A toolbox lid is drawn shut by a hard wire loop, and this piece is what the thumb presses to tension it and the finger lifts to release it. From its 2.5 mm pivot pin, which lies parallel to the wall between two lugs 12.6 mm apart, the base plate's face is 3.8 mm toward the wall, and the loop's bar hooks onto the lid 19 mm above the pin and 1.3 mm nearer the wall; the loop's 2.5 mm ends point inward from both sides, 2.6 mm apart, cannot be sprung open, and its length will be made to suit. Shut, the loop pulls with 250 N and must keep the piece shut; opened, its bar must rise at least 4 mm, with no more than 60 N at the finger, on 60,000 latches a year used outdoors.

The piece is a channel 12 mm wide in 1.21 mm S355, made in a progressive die, tumbled and nickel plated. Its cheeks carry the pin and the loop, and their edges land on the base plate as the stop.

The loop's holes are 8.5 mm below the pin and 1.2 mm nearer the wall. When shut, the loop's line passes inside the pin, 12 degrees beyond dead centre, so the pull presses the lever home. Opened to 97 degrees, it raises the bar by nearly 6 mm.

The finger lip ends 26 mm from the pin. Breaking the hold takes about 250 N × 1.2 mm / 25 mm = 12 N, plus friction.

Since the loop cannot be sprung in, its holes start as slots open toward the wall. Once the wire is laid in, the mouths are staked down to 1.9 mm. The pull runs along the lever, across the mouths, so it does not force them open.

The part in CadQuery (millimetres):

```python
"""Lever."""

import math

import cadquery as cq

THICK = 1.21
LATCH_R = 1
PIN_H = 5
PIN_D = 2.5
PIN_PLAY = 0.2
LEVER_W, LEVER_H, LEVER_TOP, LEVER_END, LEVER_FOOT = 12, 6.5, 3, -17, THICK - PIN_H  # about its pin; its foot lands on the base
LEVER_RUNS = [21, (-25, 2), 2, (50, 2.5), 4.5]
LEVER_NECK, NECK_Y, LIP_Y, LIP_END = 3.6, -18, -20.7, -26
NICK_W, LIP_NICK = 4, 0.8
LIP_R = 2
LOOP_HOLE, LOOP_HOLE_D = (-8.5, -1.2), 3  # 12 degrees past dead centre when the lever is down
MOUTH, STAKE_R, STAKE_Y = 1.9, 0.7, 2.4  # the loop is laid into slots, whose mouths are staked shut from two dents
FOOT_TOP_R, FOOT_END_R = 3, 1.5


def bent(plane, t, start, heading, runs):
    """The section of a bent sheet: one face follows the runs, and the metal lies to its left."""
    (x, y), a = start, math.radians(heading)
    path = []  # the middle (of an arc) and the end of each run, as points on both faces

    def faces(x, y, a):
        return (x, y), (x - t * math.sin(a), y + t * math.cos(a))

    first = faces(x, y, a)
    for run in runs:
        middle = None
        if isinstance(run, tuple):
            turn, r = math.radians(run[0]), run[1]
            r = r + t if turn > 0 else -r  # signed, to the centre on the left
            cx, cy = x - r * math.sin(a), y + r * math.cos(a)
            half = a + turn / 2
            middle = faces(cx + r * math.sin(half), cy - r * math.cos(half), half)
            a += turn
            x, y = cx + r * math.sin(a), cy - r * math.cos(a)
        else:
            x, y = x + run * math.cos(a), y + run * math.sin(a)
        path.append((middle, faces(x, y, a)))

    section = cq.Workplane(plane).moveTo(*first[0])
    for middle, end in path:
        section = section.threePointArc(middle[0], end[0]) if middle else section.lineTo(*end[0])
    section = section.lineTo(*path[-1][1][1])
    starts = [first] + [end for _, end in path[:-1]]
    for (middle, _), end in zip(reversed(path), reversed(starts)):
        section = section.threePointArc(middle[1], end[1]) if middle else section.lineTo(*end[1])
    return section.close()


def both_sides(corners):
    """The corners, and back along their mirror image about x = 0."""
    return corners + [(-x, y) for x, y in reversed(corners) if x]


leg = LEVER_H - LEVER_FOOT - LATCH_R - THICK
lever = (
    bent(
        cq.Plane.named("XZ", origin=(0, LEVER_TOP, 0)),
        THICK,
        (LEVER_W / 2, LEVER_FOOT),
        90,
        [leg, (90, LATCH_R), LEVER_W - 2 * (LATCH_R + THICK), (90, LATCH_R), leg],
    )
    .extrude(LEVER_TOP - LEVER_END)
    .edges("|X").edges("<Z").edges(">Y").fillet(FOOT_TOP_R)
    .edges("|X").edges("<Z").edges("<Y").fillet(FOOT_END_R)
)

holes = (
    cq.Workplane("YZ")
    .circle((PIN_D + PIN_PLAY) / 2)
    .moveTo(*LOOP_HOLE)
    .circle(LOOP_HOLE_D / 2)
    .extrude(LEVER_W, both=True)
)
mouth = (
    cq.Workplane("YZ")
    .center(LOOP_HOLE[0], LOOP_HOLE[1] - PIN_H / 2)
    .rect(MOUTH, PIN_H)
    .extrude(LEVER_W, both=True)
)
stakes = (
    cq.Workplane("YZ")
    .pushPoints([(LOOP_HOLE[0] + s * STAKE_Y, LEVER_FOOT) for s in (-1, 1)])
    .circle(STAKE_R)
    .extrude(LEVER_W, both=True)
)
lever = lever.cut(holes).cut(mouth).cut(stakes)

# the finger lip
lip_outline = (
    cq.Workplane("XY")
    .polyline(both_sides([(LEVER_NECK, 0), (LEVER_NECK, NECK_Y), (LEVER_W / 2, LIP_Y),
                          (LEVER_W / 2, LIP_END), (NICK_W / 2, LIP_END), (0, LIP_END + LIP_NICK)]))
    .close()
    .extrude(LEVER_W, both=True)
    .edges("|Z")
    .filter(lambda e: e.Center().y < (NECK_Y + LIP_Y) / 2 and abs(e.Center().x) > NICK_W / 4)
    .fillet(LIP_R)
)
lip = (
    bent(
        cq.Plane(origin=(0, 0, 0), xDir=(0, -1, 0), normal=(-1, 0, 0)),
        THICK,
        (-LEVER_TOP, LEVER_H - THICK),
        0,
        LEVER_RUNS,
    )
    .extrude(LEVER_W, both=True)
    .intersect(lip_outline)
)

result = lever.union(lip)
```
